This pinion belongs to the second compound gear in a servo's reduction. Heights are in millimetres from its lower end, level with the underside of its wheel. The wheel runs on a plastic rest, which has a 3.42 hole round the axis.
- Turns freely on a fixed-height steel stem 1.29 across that passes right through.
- Carries an aluminium wheel from 0 to 1.0, pressed on: bore 2.1, with eight grooves 0.52 wide to a diameter of 2.6.
- Drives a 31-tooth wheel at 3.875:1: module 0.3, 20 degrees, shift -0.45, tips 9.7, face 1.35 to 2.35, centres 5.85.
- The output gear rests on its top at 2.7, and any push on the servo's horn comes down through it.
- 12 mN m at stall, 1,300 rpm.
- 100,000 a year.

Eight teeth with a shift of +0.45 give the ratio and the centres. The teeth run the whole length; at the lower end they are turned down to 2.5 mm, and these stubs fit the wheel's grooves. No key or separate spline is needed. A cone at the very end leads them in, and the full teeth form a shoulder at 1.0 mm, which passes a push on to the wheel.

The stem sets the bore at 1.32 mm, which leaves 0.30 mm under the tooth roots. That is thin, and a good reason to let the wheel grip only the flanks.

At stall a tooth carries 12 / 1.2 = 10 N. Over the wheel's 1.0 mm face that bends a root 0.47 mm thick to about 180 MPa, which turned and hobbed C360 brass can take. The top is cut square at 2.7 mm as a thrust face for the output gear.

CAD program (build123d, mm):

```python
"""Pinion B."""

import math
from build123d import *

DECK_TOP = 15.7
MODULE = 0.3
PINION_TEETH, WHEEL_TEETH, SHIFT = 8, 31, 0.45
BACKLASH = 0.01
CENTRES = MODULE * (PINION_TEETH + WHEEL_TEETH) / 2
PINION_D = 3.22
OUTPUT_X = 5.65
PIN_X = OUTPUT_X - CENTRES
END_PLAY = 0.2
RUNNING_PLAY = 0.03
GEAR_PIN_D = 1.0
PIN_PAD_Z = 24.0
STEM_D = 1.29  # the sensor's stem, which carries gear B and the output gear's lower end
WHEEL_FACE = 1.0
WHEEL_GAP = 0.35
STUB_D, NOSE_D, NOSE_L = 2.5, 1.8, 0.2  # a pinion's turned-down teeth and its thrust nose
WHEEL_A_Z, WHEEL_B_Z, WHEEL_C_Z, OUTPUT_Z = [DECK_TOP + NOSE_L + k * (WHEEL_FACE + WHEEL_GAP) for k in range(4)]
GEARS = {
    "A": dict(x=PIN_X, z=WHEEL_A_Z, nose=NOSE_L, plain=0, top=WHEEL_C_Z - NOSE_L, bore=GEAR_PIN_D + RUNNING_PLAY),
    "B": dict(x=OUTPUT_X, z=WHEEL_B_Z, nose=0, plain=0, top=OUTPUT_Z, bore=STEM_D + RUNNING_PLAY),
    "C": dict(x=PIN_X, z=WHEEL_C_Z, nose=NOSE_L, plain=NOSE_L, top=PIN_PAD_Z - END_PLAY, bore=GEAR_PIN_D + RUNNING_PLAY),
}


def polar(radius, degrees):
    return radius * math.cos(math.radians(degrees)), radius * math.sin(math.radians(degrees))


def tooth_outline(teeth, shift, tip_d, backlash=BACKLASH):
    """Involute teeth of 20 degrees, with one tooth on +x."""
    angle = math.radians(20)
    base = MODULE * teeth / 2 * math.cos(angle)
    tip, root = tip_d / 2, MODULE * (teeth / 2 - 1.25 + shift)

    def half(radius):
        roll = math.acos(min(base / radius, 1))
        thick = (math.pi / 2 + 2 * shift * math.tan(angle) - backlash / MODULE) / teeth
        return math.degrees(thick + math.tan(angle) - angle - math.tan(roll) + roll)

    edges, pitch = [], 360 / teeth
    for middle in (k * pitch for k in range(teeth)):
        for side in (-1, 1):
            edges.append(Edge.make_three_point_arc(*(polar(r, middle + side * half(r)) for r in (base, (base + tip) / 2, tip))))
            edges.append(Edge.make_line(*(polar(r, middle + side * half(base)) for r in (root, base))))
        edges.append(Edge.make_three_point_arc(*(polar(tip, middle + side * half(tip)) for side in (-1, 0, 1))))
        edges.append(Edge.make_three_point_arc(*(polar(root, middle + a) for a in (half(base), pitch / 2, pitch - half(base)))))
    outline = Face(Wire(edges))
    return outline if outline.normal_at().Z > 0 else -outline


def pinion_profile(name):
    """Radius and height along a pinion's blank: thrust nose, lead-in, stubs for the wheel, teeth."""
    g = GEARS[name]
    stub, tip, shoulder = STUB_D / 2, PINION_D / 2, g["nose"] + WHEEL_FACE
    nose = [(NOSE_D / 2, z) for z in sorted({0, g["plain"]})]
    return [*nose, (stub, g["plain"] + stub - NOSE_D / 2), (stub, shoulder), (tip, shoulder), (tip, g["top"] - g["z"] + g["nose"])]


name = "B"

*steps, (tip, shoulder), (_, length) = pinion_profile(name)
with BuildPart() as part:
    with BuildSketch():
        add(tooth_outline(PINION_TEETH, SHIFT, PINION_D))
    extrude(amount=length)
    with BuildSketch(Plane.XZ):
        Polygon((tip + 1, 0), (tip + 1, shoulder), *steps[::-1], align=None)
    revolve(axis=Axis.Z, mode=Mode.SUBTRACT)
    with Locations((0, 0, length)):
        Hole(GEARS[name]["bore"] / 2)

result = part.part
```
